Six M6 screws clamp a thin-walled aluminium tube against a block, and they would squash it. We need a support inside the tube. The tube measures 21 × 46 mm inside and has 2 mm walls.

From its open end, the screws cross the 21 mm width at 63, 95 and 127 mm, in two rows 13 mm above and below the middle. The clamping block touches the tube from 53 to 153 mm. Each screw is tightened to about 8 kN. The joint also carries 29 N m of bending from the arm's weight and load.

The support is pushed in from the open end by hand and lined up with the holes. It travels with the arm, so spare weight is unwelcome. Fifty a year, one per machine.

Six loose sleeves would be lighter, but each would have to be held in line inside the tube while its screw goes in. A single block lines up all six holes at once and supports the whole clamped length.

I mill it from 6061 flat bar, 100 × 20.6 × 45.6, and anodise it. It weighs about 0.25 kg; steel would weigh nearly three times as much. The 0.4 mm of play in both directions lets it slide in by hand. When the screws are tightened, the tube's thin wall gives by that much and then bears on the block. Each 10 mm screw head presses with 8 kN, which the 2 mm wall spreads to a ring of about 14 mm on the block: 120 mm² round the hole, or 67 MPa. 6061-T6 yields at about 275 MPa. The 6.6 mm holes give the M6 screws room to line up.

CAD program (CadQuery, mm):

```python
"""Arm insert. x = 0 lies 103 mm inside the tube's open end, and x counts towards that end; y and z count from the tube's middle."""

import cadquery as cq

ARM_W = 25
ARM_H = 50
ARM_WALL = 2
CORE_W, CORE_H = ARM_W - 2 * ARM_WALL - 0.4, ARM_H - 2 * ARM_WALL - 0.4  # what slides into the tube
ROOT_L = 100
ROOT_SCREW_XS, ROOT_SCREW_Z = (-24, 8, 40), 13

CORE_REAR = ARM_W / 2 - ARM_WALL  # the block is drawn touching the tube's wall under the screw heads

result = (
    cq.Workplane("XZ", origin=(0, CORE_REAR, 0))
    .rect(ROOT_L, CORE_H)
    .pushPoints([(x, z) for x in ROOT_SCREW_XS for z in (-ROOT_SCREW_Z, ROOT_SCREW_Z)])
    .circle(6.6 / 2)
    .extrude(CORE_W)
)
```
